- Job: hold four high-voltage emitter cartridges and feed them air. Two rails meet end to end in each ionizing bar.
- Datum: x back from the cartridges' seating face, y from the joint between the rails.
- Cartridges: at y = 30, 90, 150 and 210. Each has an 11.6 mm stem and a 13.5 × 1.5 mm O-ring for a 16 mm bore, 2.4 mm deep. Its two lugs are 5 mm wide and 15.2 mm across, with front faces at x = 6.6. It locks by a 90° turn; two sprung nubs, 72° clockwise from the lugs as seen from the front, at 6.25 mm radius and x = 9.5 to 10.7, must click.
- Joint: a 7.1 mm coupler at x = 5.8 enters by 5.8 mm. Its 5.5 × 1 mm O-ring sits 3.4 mm deep.
- Far end: a 9.8 mm air spigot at x = 11.5, its tip at y = 233.5 and its 7.5 × 1.5 mm O-ring at y = 236.3.
- Back: a lid 20.4 mm wide starts at x = 11 and ends at y = 230. The housing, 23 mm thick, starts at x = 13.5. Its front is open 14 mm wide along the middle, with room back to x = 20.
- Air at 0.5 MPa pushes each cartridge out with 100 N.
- 6,000 a year.

Four bayonet sockets a rail make 24,000 a year, too many undercuts to mill. I mould them in glass-filled PBT, which also insulates. The open back lets the core form the ledges and stops from behind; only the air sockets in the two end faces need slides.

The rail is 240 mm long and symmetrical enough that the second one is the first turned over, so one mould serves both.

- Each lug bears on a 1.8 mm ledge with 50 N, about 1.2 mm from its root. As a 5 mm wide beam that gives 50 × 1.2 / (5 × 1.8² / 6) = 22 MPa.
- Stops behind the ledge end the turn. The nubs ride about 0.2 mm over their inner faces.
- Air gets under the lid as far as the side welds, 20.1 mm apart, so each side seam carries 0.5 × 20.1 / 2 = 5.0 N/mm. A step 1.6 mm deep takes the lid's shear weld at 3.1 MPa.
- Ridges 0.5 mm high melt into the lid across both duct ends.
- The O-ring bores have tapered mouths, which ease the rings in.

The model, in build123d:

```python
"""Rail. It is drawn toward -y: the brief's y = 30 is y = -30 here."""

from math import radians, tan
from build123d import *

THICK = 23
SEAM = 13.5
NOSE = THICK / 2
PITCH, NEEDLES = 60, 8
STATIONS = [(i - (NEEDLES - 1) / 2) * PITCH for i in range(NEEDLES)]
DRAFT, LEAST_DRAFT = 1, 0.6
SLOPE = tan(radians(DRAFT))
RIB = 1.2
RAIL_L, RAIL_WALL = NEEDLES / 2 * PITCH, 2
END_PLAY = 0.6
SOCKETS = STATIONS[: NEEDLES // 2]
BOSS_D = 21
WELLS, WELL_D = [-PITCH, -3 * PITCH], 4.5
DIMPLES, DIMPLE_D = [-46, -120, -194], 3.5
SOCKET_D, LEDGE_X, LEDGE_BACK = 16, 4.5, 6.3
STEM_D = 11.6
LUG_D = 15.2
LUG_W = 5
LOCK_TURN = 90
STOP_X = 10.6
KEY_PLAY = 0.2
LEAD_IN = 0.5
FINGER_TURN = 72
FINGER_W = 3.6
NUB_R = STEM_D / 2 + KEY_PLAY + 0.25
LID_X = 11
LID_W = 20.4
LID_Y = 230
WELD_LAND = 2.2
SHEAR_X, SHEAR_Z = LID_X + 1.6, LID_W / 2 - 0.15  # the step of the shear weld, above which the seat centres the lid
RIDGE_W, RIDGE_H, RIDGES = 0.6, 0.5, [-WELD_LAND / 2, WELD_LAND / 2 - LID_Y]  # energy directors
SPIGOT_BORE, SPIGOT_DEEP = 10, 8
COUPLER_X = 5.8
COUPLER_BORE = 7.2
COUPLER_DEEP = 6
UP = (Align.CENTER, Align.CENTER, Align.MIN)


def turned(*points):
    """A solid of revolution about z from (radius, z) points."""
    with BuildPart() as body:
        with BuildSketch(Plane.XZ):
            Polygon(*points, align=None)
        revolve(axis=Axis.Z)
    return body.part


def seal_bore(d, depth, lead):
    """A bore along z whose mouth is wider by lead a side, at 20 degrees, to ease an O-ring in (ISO 3601-2)."""
    return turned((0, 0), (d / 2 + lead, 0), (d / 2, lead / tan(radians(20))), (d / 2, depth), (0, depth))


def nose_section(radius, centre=NOSE, back=SEAM):
    """A half round about x = centre, whose sides run on to x = back."""
    with BuildSketch() as section:
        with BuildLine():
            ThreePointArc((centre, radius), (centre - radius, 0), (centre, -radius))
            Polyline((centre, -radius), (back, -radius), (back, radius), (centre, radius))
        make_face()
    return section.sketch


def keyhole():
    """Passes the stem, lugs and nubs of a cartridge, seen along the needle."""
    with BuildSketch() as key:
        Rectangle(2 * LUG_D, LUG_W + 2 * KEY_PLAY, rotation=-LOCK_TURN)
        Circle(LUG_D / 2 + KEY_PLAY, mode=Mode.INTERSECT)
        Circle(STEM_D / 2 + KEY_PLAY)
        SlotOverall(2 * (NUB_R + KEY_PLAY), FINGER_W, rotation=FINGER_TURN - LOCK_TURN)
    return key.sketch


def bayonet_stop():
    """Stands behind the ledge: one lug meets it locked, the other open, and a nub rides over its inside."""
    corner = (LUG_W / 2 + KEY_PLAY, LUG_W / 2)
    with BuildPart() as stop:
        with BuildSketch(Plane.XY.offset(LEDGE_BACK)), Locations(corner):
            Polygon((0, 0), (5, 0), (5, 1), (1.8, 4.4), (1.8, 6.5), (0, 6.5), align=None)
        extrude(amount=STOP_X - LEDGE_BACK, taper=LEAST_DRAFT)
        with Locations((0, 0, LEDGE_BACK)):
            Cone(STEM_D / 2 + KEY_PLAY, STEM_D / 2 + KEY_PLAY + 0.05, STOP_X - LEDGE_BACK, align=UP, mode=Mode.SUBTRACT)
    return stop.part


def port_passage():
    """Leads the air from the port's socket under the lid's seat."""
    with BuildPart() as passage:
        with BuildSketch(Plane.XZ.offset(RAIL_L - SPIGOT_DEEP)):
            with Locations((NOSE, 0)):
                Circle(SPIGOT_BORE / 2)
            Rectangle(2 * (LID_X - RIB), THICK, mode=Mode.INTERSECT)
        extrude(amount=-5, taper=DRAFT)
    return passage.part


def coupler_socket():
    with BuildPart() as socket, Locations(Plane.XZ * Pos(COUPLER_X, 0)):
        add(seal_bore(COUPLER_BORE, COUPLER_DEEP, 0.4))
        Cylinder(COUPLER_BORE / 2 - 1.2, COUPLER_DEEP + 2, align=UP)
    return socket.part


def weld_ridges():
    """Energy directors, which melt into the lid and close the seam across both ends of a rail's duct."""
    with BuildPart() as ridges:
        with BuildSketch(), Locations(*[(LID_X, y) for y in RIDGES]):
            Polygon((0, -RIDGE_W / 2), (RIDGE_H, 0), (0, RIDGE_W / 2), align=None)
        extrude(amount=SHEAR_Z, both=True)
    return ridges.part


inner, bulkhead = NOSE - RAIL_WALL, RAIL_L - SPIGOT_DEEP
sockets = [Plane.YZ * Pos(y, 0) for y in SOCKETS]
wells = [Plane.YZ * Pos(y, 0) for y in WELLS]
with BuildPart() as rail:
    with BuildSketch(Plane.XZ):
        add(nose_section(NOSE))
    extrude(amount=RAIL_L)
    with Locations(*sockets):
        Cone(BOSS_D / 2, BOSS_D / 2 + 9 * SLOPE, 9, align=UP)
    with BuildPart(mode=Mode.SUBTRACT):  # air duct
        with BuildSketch(Plane.XZ):
            add(nose_section(inner))
        extrude(amount=RAIL_L)
        with BuildSketch(Plane.YZ.offset(SEAM)), Locations((-LID_Y / 2, 0)):
            Rectangle(LID_Y - 2 * WELD_LAND, LID_W - 2 * WELD_LAND)
        extrude(amount=-SEAM, taper=DRAFT, mode=Mode.INTERSECT)
        with Locations(*sockets):
            Cone(BOSS_D / 2, BOSS_D / 2 - 0.5, LEDGE_BACK, align=UP, mode=Mode.SUBTRACT)
        with Locations(*wells):
            Cone(4, 3.8, 5.5, align=UP, mode=Mode.SUBTRACT)
        with BuildSketch(Plane.YZ):  # boss for the coupler
            Rectangle(2 * COUPLER_DEEP + 3.2, COUPLER_BORE + 3)
        extrude(amount=LID_X - 0.3, taper=DRAFT, mode=Mode.SUBTRACT)
    for x, width in ((LID_X, 2 * SHEAR_Z), (SHEAR_X, LID_W)):  # seat of the lid, which is welded to its floor and walls
        with BuildSketch(Plane.YZ.offset(x)):
            Rectangle(2 * LID_Y + END_PLAY, width)
        extrude(amount=SEAM, mode=Mode.SUBTRACT)
    add(weld_ridges())
    with BuildSketch(Plane.XZ.offset(RAIL_L)):  # cored out round the port's socket
        add(nose_section(inner, back=2 * NOSE))
    extrude(amount=-SPIGOT_DEEP, taper=DRAFT, mode=Mode.SUBTRACT)
    with Locations(Plane.XZ.offset(bulkhead) * Pos(NOSE, 0)):
        with Locations((0, 0, -1.5)):
            Cone(6.6, 6.4, SPIGOT_DEEP + 1.5, align=UP)
    with Locations(Location((NOSE, -RAIL_L, 0), (-90, 0, 0))):
        add(seal_bore(SPIGOT_BORE, SPIGOT_DEEP, 0.5), mode=Mode.SUBTRACT)
    add([port_passage(), coupler_socket()], mode=Mode.SUBTRACT)
    with Locations(*wells):
        Cone(WELL_D / 2, WELL_D / 2 - 0.2, 4, align=UP, mode=Mode.SUBTRACT)
        Cylinder(7, 0.3, align=UP, mode=Mode.SUBTRACT)
    with Locations(*[Plane.YZ * Pos(y, 0) for y in DIMPLES]):
        Cylinder(DIMPLE_D / 2, 0.5, align=UP, mode=Mode.SUBTRACT)
    r, key = SOCKET_D / 2, STEM_D / 2 + KEY_PLAY
    with BuildSketch(*sockets):
        add(keyhole())
    extrude(amount=LEDGE_BACK, mode=Mode.SUBTRACT)
    with Locations(*sockets):
        add(turned((0, 0), (r + 0.4, 0), (r, 0.8), (r, LEDGE_X), (key + LEAD_IN, LEDGE_X), (key - LEAD_IN, LEDGE_X + 2 * LEAD_IN),
                   (0, LEDGE_X + 2 * LEAD_IN)), mode=Mode.SUBTRACT)
        with PolarLocations(0, 2):
            add(bayonet_stop())

result = rail.part
```
